The last reduction before a small gearbox's output needs a double gear that runs free on a 2 mm steel pin, at a nominal 11 mm from the output axis. It is driven at 15:7 by a 14-tooth acetal pinion of module 0.5, shifted +0.25, which spans heights 0.8 to 5.1 above the case's joint. It drives, at 8:3, a 24-tooth acetal gear of module 0.65, unshifted, from 5.2 to 7.6. Along the pin, another gear ends at 1.0 and the case at 7.5. A 17.3 mm wheel on the output axis has its top at 0.8. On the side away from that axis the motor's pinion, 6 mm across, points at the pin; it lies from 5.9 to 10.3 mm from the pin's axis and has its top at 3.0. The car's stalled wheel loads the output teeth with 6.3 N. Yearly need: 40,000, greased for life.

At 6.3 N on its pinion's teeth, strength sets this gear. It is moulded in nylon, PA6, which also runs well against its acetal partners.

The wheel has 14 x 15/7 = 30 teeth with a shift of −0.25, which suits 11 mm. The pinion has 24 x 3/8 = 9. Unshifted, that pair would sit at (9 + 24) x 0.65 / 2 = 10.73 mm; a shift of 0.4 adds 0.26 mm and brings it to the shared distance. It also thickens the roots of so small a pinion. All roots are rounded to R 0.25. I estimate 17 MPa at the pinion's root, to be tested.

The wheel is 1.3 mm thick and ends at 4.7, which leaves 0.5 mm under the output gear. A 4 mm hub, 2.3 mm long, holds its back at 3.4, which leaves 0.4 mm over the motor's pinion. The bore has 0.2 mm of play, the ends 0.1 mm, and the pinion's tip is chamfered for assembly.

CAD program (CadQuery, mm):

```python
"""Compound gear."""

from math import acos, cos, degrees, hypot, pi, radians, sin, tan
import cadquery as cq

RUN_PLAY = 0.2
END_PLAY = 0.1
LEAD_IN = 0.3  # chamfer of bores, pins and the ends of teeth
MODULE, PRESSURE_ANGLE, SHIFT, THINNING, PINION_ADDENDUM = 0.5, 20, 0.25, 0.05, 0.9
COMPOUND_TEETH = 30
COMPOUND_PINION_TEETH = 9
OUTPUT_MODULE, COMPOUND_PINION_SHIFT = 0.65, 0.4  # the last mesh is coarser, and its pinion is shifted out to the other meshes' centre distance
ROOT_ROUND = 0.25  # radius at the teeth's roots in the two slow meshes
PIN_D = 2
GEAR_HUB_D = 4
CROWN_TOP = 1
COMPOUND_FOOT, COMPOUND_BACK, COMPOUND_FACE, COMPOUND_TOP = CROWN_TOP + END_PLAY, 3.4, 4.7, 7.4


def polar(r, angle):
    return r * cos(radians(angle)), r * sin(radians(angle))


def tip_radius(teeth, shift, module=MODULE):
    return module * (teeth / 2 + shift + (PINION_ADDENDUM if shift > 0 else 1))


def root_radius(teeth, shift, module=MODULE):
    return module * (teeth / 2 + shift - 1.25)


def spur(teeth, shift, z, height, module=MODULE):
    """A gear with involute teeth that goes up from the height z, the first tooth on +x."""
    alpha = radians(PRESSURE_ANGLE)
    base, root, tip = module * teeth / 2 * cos(alpha), root_radius(teeth, shift, module), tip_radius(teeth, shift, module)
    flank = (2 * base + tip) / 3

    def half(r):
        roll = acos(min(base / r, 1))
        return degrees((pi / 2 + 2 * shift * tan(alpha) - THINNING / module) / teeth + tan(alpha) - alpha - tan(roll) + roll)

    outline = cq.Workplane("XY", origin=(0, 0, z)).moveTo(*polar(root, half(base) - 360 / teeth))
    for k in range(teeth):
        middle = k * 360 / teeth
        outline = (
            outline.lineTo(*polar(root, middle - half(base)))
            .lineTo(*polar(base, middle - half(base)))
            .threePointArc(polar(flank, middle - half(flank)), polar(tip, middle - half(tip)))
            .lineTo(*polar(tip, middle + half(tip)))
            .threePointArc(polar(flank, middle + half(flank)), polar(base, middle + half(base)))
            .lineTo(*polar(root, middle + half(base)))
        )
    return (
        outline.close()
        .extrude(height)
        .edges("|Z")
        .filter(lambda e: hypot(e.Center().x, e.Center().y) < (root + base) / 2)
        .fillet(ROOT_ROUND)
    )


def tooth_ends(teeth, z, shift=SHIFT, module=MODULE):
    """What is chamfered off a pinion's upper end, so that the next wheel slides into mesh."""
    tip = tip_radius(teeth, shift, module)
    return (
        cq.Workplane("XZ")
        .polyline([(tip - 2 * LEAD_IN, z), (tip + 2 * LEAD_IN, z - 2 * LEAD_IN), (tip + 2 * LEAD_IN, z)])
        .close()
        .revolve(360, (0, 0), (0, 1))
    )


wheel = spur(COMPOUND_TEETH, -SHIFT, COMPOUND_BACK, COMPOUND_FACE - COMPOUND_BACK)
pinion = spur(COMPOUND_PINION_TEETH, COMPOUND_PINION_SHIFT, COMPOUND_FACE, COMPOUND_TOP - COMPOUND_FACE, OUTPUT_MODULE)
hub = cq.Workplane("XY", origin=(0, 0, COMPOUND_FOOT)).circle(GEAR_HUB_D / 2).extrude(COMPOUND_BACK - COMPOUND_FOOT)

compound = (
    wheel.union(pinion)
    .union(hub)
    .cut(tooth_ends(COMPOUND_PINION_TEETH, COMPOUND_TOP, COMPOUND_PINION_SHIFT, OUTPUT_MODULE))
    .faces("<Z")
    .workplane(origin=(0, 0, COMPOUND_FOOT))
    .hole(PIN_D + RUN_PLAY)
    .faces("<Z")
    .edges(cq.selectors.RadiusNthSelector(0))
    .chamfer(LEAD_IN)
)

result = compound
```
